The pitch of a helicopter's tail rotor is set by a sleeve that slides along the spinning tail shaft. This part stays still round the sleeve and passes a lever's push and pull to it.

- The sleeve, 8 mm in diameter, turns at 7,470 rpm.
- Two ball bearings, 8 x 12 x 3.5 mm, sit on it with a 1 mm shim between their inner rings. The shim's middle plane is the datum.
- The lever holds a ball on an M2 stud with 3.5 mm of thread. The stud's seat lies in the datum plane, 10 mm from the shaft's axis, and the ball's centre 5 mm further out.
- Force along the shaft, both ways: 134 N if the servo stalls, far less in flight.
- A spinning yoke begins 6 mm from the datum on one side.
- Two pieces a year.

Push and pull must both end on something solid, so the ring has a rib in its middle and a bearing on either side of it. The rib is 1 mm thick, the same as the shim, so outer and inner rings line up. With a bore of 11 mm it stands 0.5 mm proud of the 12 mm seats: 134 N on 18 mm² is 7 MPa.

The whole is 8 mm long, just the two bearings and the rib, which leaves 2 mm to the yoke. The outside is 16 mm, for a 2 mm wall round the press-fitted bearings. On one side a lug tapers out to a flat 10 mm from the axis. It gives the M2 thread 4 mm of full metal outside the bearing seats.

I mill it from 6061-T6 and bore a seat from each face. The ball stands 15 mm off the axis, so a stalled servo also tips the ring, with about 450 N on each bearing. I accept that only as a rare, short load, since it exceeds their static rating of about 270 N.

The model, in FreeCAD:

```python
"""Slider ring."""

import math
import FreeCAD as App
import Part
from FreeCAD import Vector

X, Z = Vector(1, 0, 0), Vector(0, 0, 1)
SIDES = (-1, 1)
BEARING = {"MR128": (8, 12, 3.5, 9.6), 625: (5, 16, 5, 8.4), 684: (4, 9, 4, 5.6), 685: (5, 11, 5, 6.9), 688: (8, 16, 5, 10.6), 6900: (10, 22, 6, 13.8), 6805: (25, 37, 7, 28.8), 6004: (20, 42, 12, 27)}  # bore, outside, width, inner ring
LEAD = 0.4
SEAT_FIT = 0.008
SLIDER_SHIM = (8.1, 9.5, 1)
RING_LUG, RING_HALF = 10, BEARING["MR128"][2] + SLIDER_SHIM[2] / 2  # the sleeve, 19 long, is pushed 15 off its axis, and slides up to a friction of 0.6


def drill(shape, d, depth, way, spot):
    return shape.cut(Part.makeCylinder(d / 2, depth, spot, way))


def seat(shape, d, depth, way, spot):
    """A bore with a lead-in."""
    shape = drill(shape, d, depth, way, spot)
    return shape.cut(Part.makeCone(d / 2 + LEAD, d / 2, LEAD, spot, way))


def bearing_seat(shape, number, way, spot):
    """A bore of fit N7 for a ball bearing's outer ring."""
    _, outside, width, _ = BEARING[number]
    return seat(shape, outside - SEAT_FIT, width, way, spot)


def both_sides(half):
    """The corners of a symmetric outline, from those of its right half."""
    return [*half, *[(-x, y) for x, y in reversed(half)]]


def polar(r, degrees):
    return (r * math.cos(math.radians(degrees)), r * math.sin(math.radians(degrees)))


corners = [Vector(x, -y, -RING_HALF) for y, x in both_sides([polar(8, 37), (2.5, RING_LUG)])]
lug = Part.makePolygon(corners)
rim = Part.Arc(corners[-1], Vector(-8, 0, -RING_HALF), corners[0]).toShape()
ring = Part.Face(Part.Wire([*lug.Edges, rim])).extrude(Z * (2 * RING_HALF))
ring = drill(ring, 11, 2 * RING_HALF, Z, Vector(0, 0, -RING_HALF))
for s in SIDES:
    ring = bearing_seat(ring, "MR128", Z * -s, Vector(0, 0, s * RING_HALF))
ring = drill(ring, 2, RING_LUG, X, Vector(0, 0, 0))

result = ring.removeSplitter()
Part.show(result)
```
